This is the fixed backbone of a tiny outrunner motor: it ties stator, bearings and leads to a drone's plastic seat. Heights are from the mounting face, on the motor's axis.

- Three M1.4 screws come up through the seat on a 6.6 mm circle and reach 1.4 mm above the face.
- Two flanged bushes, 2.007 to 2.010 mm outside and 1.5 mm long, enter from both ends. Their flanges bear at 0 and 6.1 mm.
- The stator occupies 3.3 to 6.1 mm. Its bore is 3.05 mm, with a flat 1.425 mm from the axis, facing the leads.
- Wires circle the axis just below the stator, on a 3.8 mm inner diameter.
- Three 0.8 mm leads leave side by side, 0.9 mm apart, midway between two screws, at 1.85 mm. A tug must not reach their soldered joints; a shrink sleeve will grip them.
- The bell turns above 3.0 mm, out to 9 mm diameter.

Peak torque is 1.5 mN m and lift 0.13 N. Make 40,000 a year.

Bearings and stator must share one axis, so neck, tube and bush bore are turned in one chucking from 6061-T6. Ears, tongue and flat are then milled, and the part is anodised with its bore plugged: a 0.01 mm film would narrow the bore by about 0.007 mm, more than the whole 0.004 mm that H5 allows.

A 3.6 mm neck passes inside the wires with 0.1 mm to spare and gives the stator a shoulder at 3.3 mm. Above it the tube is 3.0 mm, with a flat at 1.4 mm that sets the stator's angle. A 2.0 mm H5 bore runs right through and holds both bushes with 0.003 to 0.010 mm of interference. It leaves a 0.5 mm wall, 0.4 mm at the flat.

The flange is 1.4 mm thick, which gives one screw diameter of thread, and shrinks to three 2.4 mm ears to save weight.

Between two ears a tongue, 3 mm wide, reaches 5.5 mm from the axis. Its outer part is milled to 0.6 mm from below, so the sleeve can pass round tongue and leads and take the tug.

CAD program (FreeCAD, mm):

```python
"""Motor base. The flange carries a neck that the stator stands on, and a tube with a flat, for both bushes."""

import FreeCAD as App
import Part
from FreeCAD import Vector
from math import asin, cos, degrees, radians, sin, sqrt

MOUNT_CIRCLE = 6.6  # 0603 motor mount: three M1.4
EARS = 3
EAR_D = 2.4
EAR_ROUND = 0.2
FLANGE_THICK = 1.4
FLANGE_WAIST = 4.6
FLANGE_BLEND = 2
LEAD_EXIT = -180 / EARS  # the tongue that carries the leads lies midway between two ears
TONGUE_WIDTH, TONGUE_THICK = 3, 0.6
TONGUE_FROM, TONGUE_TO = 3.2, 5.5  # relieved underneath over this length, for the sleeve
TONGUE_ROUND, TONGUE_BLEND = 0.5, 0.8
NECK_D = 3.6
TUBE_D = 3
TUBE_FLAT = 1.4  # from the axis; it turns the stator's tails toward the tongue
BUSH_D = 2
LEAD_IN = 0.1  # chamfer at press fits
SCREW_D = 1.4
STATOR_LOW = 3.3
SHEETS = 14
SHEET = 0.2  # thin, as the field turns at 5.5 kHz
STACK = SHEETS * SHEET
STATOR_TOP = STATOR_LOW + STACK
ORIGIN, Z = Vector(0, 0, 0), Vector(0, 0, 1)


def polar(radius, angle):
    return Vector(radius * cos(radians(angle)), radius * sin(radians(angle)), 0)


def waist_arcs(ear):
    """From the ear at this angle to the next one: blend, waist, blend."""
    reach = FLANGE_WAIST / 2 + FLANGE_BLEND
    turn = degrees(asin((EAR_D / 2 + FLANGE_BLEND) / reach))
    after = ear + 360 / EARS
    return [
        (polar(reach, ear + turn), FLANGE_BLEND, ear - 90, ear + turn - 180),
        (ORIGIN, FLANGE_WAIST / 2, ear + turn, after - turn),
        (polar(reach, after - turn), FLANGE_BLEND, after - turn + 180, after + 90),
    ]


def flange_outline():
    """Three tapped ears, blended into the waist, and the tongue for the leads."""
    # Drawn with the tongue along +x, with a round blend into the ear on each side
    first = -LEAD_EXIT
    ears = [first + i * 360 / EARS for i in range(EARS)]
    ear = polar(MOUNT_CIRCLE / 2, first)
    y = TONGUE_WIDTH / 2 + TONGUE_BLEND
    x = ear.x + sqrt((EAR_D / 2 + TONGUE_BLEND) ** 2 - (ear.y - y) ** 2)
    lean = degrees(asin((ear.y - y) / (EAR_D / 2 + TONGUE_BLEND)))
    corner_x, corner_y = TONGUE_TO - TONGUE_ROUND, TONGUE_WIDTH / 2 - TONGUE_ROUND

    # centre, radius, start and end angle
    arcs = [
        (Vector(x, -y, 0), TONGUE_BLEND, 180 + lean, 90),
        (Vector(corner_x, -corner_y, 0), TONGUE_ROUND, -90, 0),
        (Vector(corner_x, corner_y, 0), TONGUE_ROUND, 0, 90),
        (Vector(x, y, 0), TONGUE_BLEND, -90, -180 - lean),
    ]
    for angle in ears:
        start = -lean if angle == ears[0] else angle - 90
        end = 360 + lean if angle == ears[-1] else angle + 90
        arcs.append((polar(MOUNT_CIRCLE / 2, angle), EAR_D / 2, start, end))
        if angle != ears[-1]:
            arcs += waist_arcs(angle)

    edges = []
    for i, (centre, radius, start, end) in enumerate(arcs):
        a, b, c = [centre + polar(radius, angle) for angle in (start, (start + end) / 2, end)]
        edges.append(Part.Arc(a, b, c).toShape())
        centre, radius, start, end = arcs[(i + 1) % len(arcs)]
        following = centre + polar(radius, start)
        if (following - c).Length > 1e-5:
            edges.append(Part.LineSegment(c, following).toShape())
    return Part.Face(Part.Wire(edges)).rotated(ORIGIN, Z, LEAD_EXIT)


base = flange_outline().extrude(Vector(0, 0, FLANGE_THICK))
base = base.makeFillet(EAR_ROUND, [e for e in base.Edges if e.CenterOfMass.z > FLANGE_THICK - 0.01])

neck = Part.makeCylinder(NECK_D / 2, STATOR_LOW)
tube = Part.makeCylinder(TUBE_D / 2, STATOR_TOP)
base = base.fuse(neck).removeSplitter().fuse(tube).removeSplitter()
base = base.makeChamfer(LEAD_IN, [e for e in base.Edges if e.CenterOfMass.z > STATOR_TOP - 0.01])

base = base.cut(Part.makeCylinder(BUSH_D / 2, STATOR_TOP)).removeSplitter()
bush_edges = [
    e for e in base.Edges
    if isinstance(e.Curve, Part.Circle) and e.isClosed() and abs(e.Curve.Radius - BUSH_D / 2) < 0.01
]
base = base.makeChamfer(LEAD_IN, bush_edges)

flat = Part.makeBox(TUBE_D, TUBE_D, STACK, Vector(TUBE_FLAT, -TUBE_D / 2, STATOR_LOW))
base = base.cut(flat.rotated(ORIGIN, Z, LEAD_EXIT)).removeSplitter()

relief = Part.makeBox(
    TONGUE_TO, 2 * TONGUE_WIDTH, FLANGE_THICK - TONGUE_THICK, Vector(TONGUE_FROM, -TONGUE_WIDTH, 0)
)
base = base.cut(relief.rotated(ORIGIN, Z, LEAD_EXIT))

for i in range(EARS):
    base = base.cut(Part.makeCylinder(SCREW_D / 2, FLANGE_THICK, polar(MOUNT_CIRCLE / 2, i * 360 / EARS)))

result = base.removeSplitter()
Part.show(result)
```
